This end housing of a desktop laser engraver stands between a foot and the rail, both 70 mm wide and 35 mm apart, and encloses the control board; 3,000 a year are needed, for sooty rooms. From the middle of its underside (x outwards, y to the rear, z up), four M4 bolts pass at x and y ±29; the board lies at z 3 and is 63 mm across, its corners cut back to 24 mm from the middle; a 16 mm button sits in front at x 0, z 18, an M12 socket outside at y 15, z 17, and at the rear an M6 aerial (x 12, z 24), two sockets needing 13 x 7 (x -12, z 6.3) and 12 x 7 (x 7, z 7), and at the top edge, x -8, a strain relief 8 mm wide, grooved for a 2.5 mm wall. It carries 50 N of weight and 6.4 N m of forward tilt.

The block is a short tube with many openings and little load, so I extrude it in aluminium 6063-T6 and face it to 35 mm. The strain relief sets the wall at 2.5 mm, which leaves 65 mm inside, 1 mm clear at each side of the board.

Solid corners carry the bolts. They begin 24.5 mm from the middle, half a millimetre clear of the board's cut corners. Their 4.5 mm holes are part of the section, so nobody drills 35 mm deep. The tilt of 6.4 N m over the 58 mm between bolts is only 110 N.

Button, power socket and aerial get round holes with 0.2 mm of play, and the two rear sockets get openings with 2.5 mm corners that a small cutter can follow. The cable's notch is open at the top: the cable slides in with its plug already on, and the rail then closes it.

CAD program (CadQuery, mm):

```python
"""Right block."""

import cadquery as cq

CLEAR = {2: 2.4, 3: 3.4, 4: 4.5}  # clearance holes
CORNER = 1
BLOCK_W, BLOCK_H, BLOCK_WALL = 70, 35, 2.5
BOLT_AT = 29
BOSS_FROM = 24.5
BUTTON_Z, BUTTON_HOLE = 18, 16.2
JACK_Y, JACK_Z, JACK_HOLE = 15, 17, 12.2  # barrel socket 5.5 x 2.5
LINK_OUT_X, AERIAL_AT, AERIAL_HOLE = -8, (12, 24), 6.2
GROMMET_NECK = 8
GROMMET_R = 3.2
PORTS, PORT_R = [(-12, 6.3, 13, 7), (7, 7, 12, 7)], 2.5  # USB-C and rotary unit: x, z, width, height

inner = BLOCK_W - 2 * BLOCK_WALL
cavity = (
    cq.Workplane("XY")
    .rect(inner, 2 * BOSS_FROM)
    .extrude(BLOCK_H)
    .union(cq.Workplane("XY").rect(2 * BOSS_FROM, inner).extrude(BLOCK_H))
    .edges("|Z and (>X or <X or >Y or <Y)")
    .fillet(1)
)
cavity = (
    cavity.edges("|Z")
    .edges(cq.selectors.BoxSelector((-BOSS_FROM - 0.5, -BOSS_FROM - 0.5, -1), (BOSS_FROM + 0.5, BOSS_FROM + 0.5, BLOCK_H + 1)))
    .fillet(4)
)

block = (
    cq.Workplane("XY")
    .rect(BLOCK_W, BLOCK_W)
    .extrude(BLOCK_H)
    .edges("|Z")
    .fillet(CORNER)
    .cut(cavity)
)
bolts = (
    cq.Workplane("XY")
    .rarray(2 * BOLT_AT, 2 * BOLT_AT, 2, 2)
    .circle(CLEAR[4] / 2)
    .extrude(BLOCK_H)
)
button = cq.Workplane("XZ", origin=(0, -BLOCK_W / 2, BUTTON_Z)).circle(BUTTON_HOLE / 2).extrude(-BLOCK_WALL)
jack = cq.Workplane("YZ", origin=(BLOCK_W / 2, JACK_Y, JACK_Z)).circle(JACK_HOLE / 2).extrude(-BLOCK_WALL)
aerial = cq.Workplane("XZ", origin=(AERIAL_AT[0], BLOCK_W / 2, AERIAL_AT[1])).circle(AERIAL_HOLE / 2).extrude(BLOCK_WALL)
block = block.cut(bolts).cut(button).cut(jack).cut(aerial)


def port(x, z, w, h, r):
    """A rounded opening through the back wall."""
    return (
        cq.Workplane("XZ", origin=(x, BLOCK_W / 2, z))
        .rect(w, h)
        .extrude(BLOCK_WALL)
        .edges("|Y")
        .fillet(r)
    )


for x, z, w, h in PORTS:
    block = block.cut(port(x, z, w, h, PORT_R))
block = block.cut(port(LINK_OUT_X, BLOCK_H, GROMMET_NECK, 2 * GROMMET_NECK, GROMMET_R))

result = block
```
